Roughing and purge gas share one hole in the floor of a cryopump. This body joins both lines to it from below.

- Datum: underside of the base plate, height 0; the port's own axis is vertical.
- Base: 18 mm hole with a counterbore 23.5 mm across and 1.5 mm deep for an 18 × 2 mm O-ring. Four M4 threads on a 36 mm circle, at 45° to the side arm; screw heads are 7 mm across.
- Side arm: a steel KF25 stub, 17.9 mm outside and 14 mm bore, enters at -37 mm. Its inner end stands 8.5 mm from the axis.
- Purge: a 6.35 mm tube runs up the axis from -48 mm. Below it a fitting with a 9.9 mm stub enters by 2 mm.
- Roughing gas flows round the purge tube. Melt water drains out by the side arm.
- Vacuum 1e-8 mbar; 1 bar outside, at most 0.3 bar over atmosphere inside.
- 400 a year.

Three joints lie on one axis, so the body is turned from 304L bar, which brazes and welds to stub, tube and fitting. Only the screw holes and the side seat need the mill.

The main bore is 15 mm. Round the purge tube that leaves 145 mm², close to the stub's 154 mm², but as a ring only 4.3 mm wide. Length for length it passes about a quarter of what the stub does in laminar flow and two thirds in molecular flow, so the shared hole does throttle the roughing line. Over the 41 mm from the side arm's axis to the spigot's top its conductance for air is about 30 l/s at 1 mbar: a 5 l/s pump loses a seventh of its speed there, and more as the pressure falls. The bore's floor is at -44.5 mm, half a millimetre below the stub's lowest line, so little water stays behind.

Under the floor a 6.4 mm hole holds the purge tube over 3.5 mm for brazing. A 10 mm recess, 2 mm deep, centres the fitting.

The body is 25 mm outside. That gives the stub an 18 mm flat-bottomed seat up to 4 mm deep, with a shoulder to stop on.

At the top a flange 44 mm across and 5 mm thick takes four M4 screws, whose heads clear the body by 2 mm. A 17.9 mm spigot enters the base by 4 mm and carries the O-ring, which the flange squeezes from 2 to 1.5 mm.

The part in CadQuery (millimetres):

```python
"""Port body."""

import cadquery as cq

CLEAR = {3: 3.4, 4: 4.5, 5: 5.5}
BASE_Z = 164
PORT_HOLE, PAD_T = 18, 5
PORT_D, PORT_L, PORT_BORE, PORT_FLOOR, FITTING_SEAT = 25, 50, 15, -44.5, -48
KF_Z = 127
STUB_D = 18
STUB_BORE = 14
STUB_SEAT = 8.5

# Turned outside: barrel, flange and spigot
barrel = (
    cq.Workplane("XY", origin=(0, 0, -PORT_L))
    .circle(PORT_D / 2)
    .extrude(PORT_L)
    .faces("<Z")
    .edges()
    .chamfer(1)
)
flange = (
    cq.Workplane("XY", origin=(0, 0, -PAD_T))
    .circle(44 / 2)
    .extrude(PAD_T)
)
spigot = (
    cq.Workplane("XY")
    .circle((PORT_HOLE - 0.1) / 2)
    .extrude(4)
    .faces(">Z")
    .edges()
    .chamfer(0.4)
)
body = barrel.union(flange).union(spigot)

# Stepped bore: fitting seat, passage and main bore
seat = (
    cq.Workplane("XY", origin=(0, 0, -PORT_L))
    .circle(10 / 2)
    .extrude(FITTING_SEAT + PORT_L)
)
passage = (
    cq.Workplane("XY", origin=(0, 0, -PORT_L))
    .circle(6.4 / 2)
    .extrude(PORT_FLOOR + PORT_L)
)
bore = (
    cq.Workplane("XY", origin=(0, 0, PORT_FLOOR))
    .circle(PORT_BORE / 2)
    .extrude(4 - PORT_FLOOR)
)
body = body.cut(seat).cut(passage).cut(bore)

# Flange screw holes
screws = (
    cq.Workplane("XY", origin=(0, 0, -PAD_T))
    .polarArray(18, 45, 360, 4)
    .circle(CLEAR[4] / 2)
    .extrude(PAD_T)
)

# Side port for the stub
side = cq.Workplane("XZ", origin=(0, 0, KF_Z - BASE_Z))
stub_seat = (
    side.workplane(offset=STUB_SEAT)
    .circle(STUB_D / 2)
    .extrude(PORT_D - STUB_SEAT)
)
stub_bore = side.circle(STUB_BORE / 2).extrude(PORT_D)

result = body.cut(screws).cut(stub_seat).cut(stub_bore)
```
